- Last intermediate gear of a winch servo; it drives the output wheel. Heights are from the top of the gear below it on the same fixed 1.5 mm steel pin.
- Input: 9-tooth pinion, module 0.45, shift +0.25, at 9.45 centres and heights 5.3 to 8.9. Reduction 11:3, 28 N at stall. Its body, 9.2 across, ends at 5.3.
- Output, on the opposite side: 27-tooth wheel, module 0.6, shift -0.2, at 11.1 centres and heights 0 to 5.1. Reduction 2.7:1, 62 N. Above it rises its 6 mm shaft.
- Cover: a boss 4 across comes down round the pin to 8.1; elsewhere the room, 16.2 wide, ends at 9.2.
- Pressure angle 25°, grease, damp air, up to 144 rpm.
- The gear is put in last, from above.
- Needed: 50,000 a year.

With 62 N on its small teeth, this gear works hardest, so the pinion comes first. It has 10 teeth of module 0.6 and is 5.7 mm long, of which 5 mm carry load. The estimated root stress is 43 MPa, against 70 where acetal yields. Between bore and tooth root there is 1.6 mm of material.

The 33-tooth wheel sits on top, from 5.8 to 8.9. That leaves 0.7 mm over the output wheel and 0.5 mm over the driving gear's body. At 15.6 mm across it passes the output shaft by 0.3 mm.

The wheel is 3.1 mm thick. A 1.5 mm dish cores it to a 1.6 mm web and a 1.4 mm rim, so it shrinks evenly in the mould and stays round. The cover's boss reaches down into this dish, where the hub is sunk 0.9 mm and stops 0.1 mm short of it. With another 0.1 mm under the pinion, the gear has 0.2 mm of end play. The gate is sunk in a small pocket of the rim.

CAD program (FreeCAD, mm):

```python
"""Third gear.

Z = 0 is the pinion's lower end, 0.1 above the top of the gear below, from which the brief measures.
DECK and the names that end in _Z are heights above the base of the servo.
"""

import FreeCAD as App
import Part
from FreeCAD import Vector
from math import acos, cos, pi, radians, sin, tan

DRAFT = 0.5
INSIDE_R = 0.5
LEAD_IN = 0.3
DECK = 23.4
PAD_H = 0.6
STAGES = [(10, 50, 0.3, 0.2, 1.2, 0.85, 1.2), (10, 44, 0.35, 0.25, 1.25, 0.85, 1.7), (9, 33, 0.45, 0.25, 1.2, 0.85, 3.1), (10, 27, 0.6, 0.2, 1.15, 0.8, 5)]
PRESSURE_ANGLE, BACKLASH = 25, 0.07  # the backlash comes off the wheels
TIP_CLEARANCE, ROOT_ROUND = 0.2, 0.3  # in modules
FACES = [face for *_, face in STAGES]
GEAR_BORE_D = 1.55
PIN_BOSS_D = 4
END_PLAY = 0.1  # at each end of a gear
WHEEL_GAP, OUTPUT_GAP = 0.5, 0.7  # between wheels that pass over each other; 0.2 and 0.3 are left when all end play is used
FIRST_RECESS = (3.8, 0.3)
THIRD_DISH, THIRD_HUB_SINK = (3.8, 10.8, 1.5), 0.9  # the cover's boss reaches down into the dish
GATE_POCKET_D, GATE_POCKET_H = 1.8, 0.3  # sinks the gate, which passes close under the cover
THIRD_GATE_X = -5.8
FIRST_Z = DECK + PAD_H + END_PLAY - FIRST_RECESS[1]
SECOND_Z = FIRST_Z + FACES[0] + WHEEL_GAP
THIRD_Z = SECOND_Z + FACES[1] + WHEEL_GAP
THIRD_WHEEL_Z = THIRD_Z + FACES[3] + OUTPUT_GAP
THIRD_H = THIRD_WHEEL_Z + FACES[2] - THIRD_Z


def lean(height, angle=DRAFT):
    """How far a drafted wall moves in over this height."""
    return height * tan(radians(angle))


def polar(radius, angle):
    return Vector(radius * cos(angle), radius * sin(angle), 0)


def tip_diameter(count, module, addendum):
    return module * (count + 2 * addendum)


def teeth(z, count, module, shift, addendum, mate_addendum, thinning, first_gap):
    """An involute spur gear with round roots, the middle of one tooth gap at first_gap degrees."""
    pressure = radians(PRESSURE_ANGLE)
    base_r = module * count / 2 * cos(pressure)
    tip_r = tip_diameter(count, module, addendum) / 2
    root_r = module * (count / 2 - mate_addendum - TIP_CLEARANCE)

    def half_gap(radius):
        roll = acos(min(1, base_r / radius))
        return (pi / 2 - 2 * shift * tan(pressure) + thinning / module) / count + tan(roll) - roll - tan(pressure) + pressure

    start, end = root_r + ROOT_ROUND * module, tip_r + 0.05 * module
    radii = [start + (end - start) * k / 6 for k in range(7)]
    flanks = []
    for side in (1, -1):
        points = [polar(r, side * half_gap(r)) for r in radii]
        curve = Part.BSplineCurve()
        curve.interpolate(points)
        flanks.append((points, curve.toShape()))
    (left_points, left), (right_points, right) = flanks
    outer = Part.Arc(left_points[-1], Vector(end, 0, 0), right_points[-1]).toShape()
    root = Part.Arc(right_points[0], Vector(root_r, 0, 0), left_points[0]).toShape()
    gap = Part.Face(Part.Wire([left, outer, right, root]))

    blank = Part.Face(Part.Wire(Part.makeCircle(tip_r)))
    gaps = [gap.rotated(Vector(0, 0, 0), Vector(0, 0, 1), k * 360 / count) for k in range(count)]
    gear = blank.cut(gaps).Faces[0]
    gear.Placement = App.Placement(Vector(0, 0, z), App.Rotation(Vector(0, 0, 1), first_gap))
    return gear


def pinion_teeth(stage, z, toward=180):
    """A tooth points at the wheel, which lies toward this angle."""
    count, _, module, shift, addendum, mate_addendum, _ = STAGES[stage]
    return teeth(z, count, module, shift, addendum, mate_addendum, 0, toward + 180 / count)


def wheel_teeth(stage, z, toward=0):
    """A gap faces the pinion, which lies toward this angle."""
    _, count, module, shift, mate_addendum, addendum, _ = STAGES[stage]
    return teeth(z, count, module, -shift, addendum, mate_addendum, BACKLASH, toward)


def dish(top, inner_d, outer_d, depth):
    """The ring that is cored out of a wheel's upper face."""
    slant = lean(depth, 5)
    floor = Vector(0, 0, top - depth)
    ring = Part.makeCone(outer_d / 2 - slant, outer_d / 2, depth, floor)
    ring = ring.cut(Part.makeCone(inner_d / 2 + slant, inner_d / 2, depth, floor))
    edges = [e for e in ring.Edges if e.BoundBox.ZMax < top - depth / 2]
    return ring.makeFillet(min(INSIDE_R, 0.8 * depth), edges)


def gear_bore(bottom, top):
    """A gear's bore, with a lead-in for the pin at its lower end."""
    radius = GEAR_BORE_D / 2
    mouth = radius + lean(LEAD_IN, 30)
    points = [(0, bottom), (mouth, bottom), (radius, bottom + LEAD_IN), (radius, top), (0, top), (0, bottom)]
    section = Part.Face(Part.makePolygon([Vector(x, 0, z) for x, z in points]))
    return section.revolve(Vector(0, 0, 0), Vector(0, 0, 1), 360)


wheel_z = THIRD_H - FACES[2]
gear = wheel_teeth(2, wheel_z).extrude(Vector(0, 0, FACES[2]))
gear = gear.cut(dish(THIRD_H, *THIRD_DISH))
gear = gear.cut(Part.makeCylinder(PIN_BOSS_D, THIRD_HUB_SINK, Vector(0, 0, THIRD_H - THIRD_HUB_SINK)))
gate_r = GATE_POCKET_D / 2
gear = gear.cut(Part.makeCone(gate_r - lean(GATE_POCKET_H, 15), gate_r, GATE_POCKET_H, Vector(THIRD_GATE_X, 0, THIRD_H - GATE_POCKET_H)))
gear = gear.fuse(pinion_teeth(3, 0).extrude(Vector(0, 0, wheel_z))).removeSplitter()
gear = gear.cut(gear_bore(0, THIRD_H))

result = gear
Part.show(result)
```
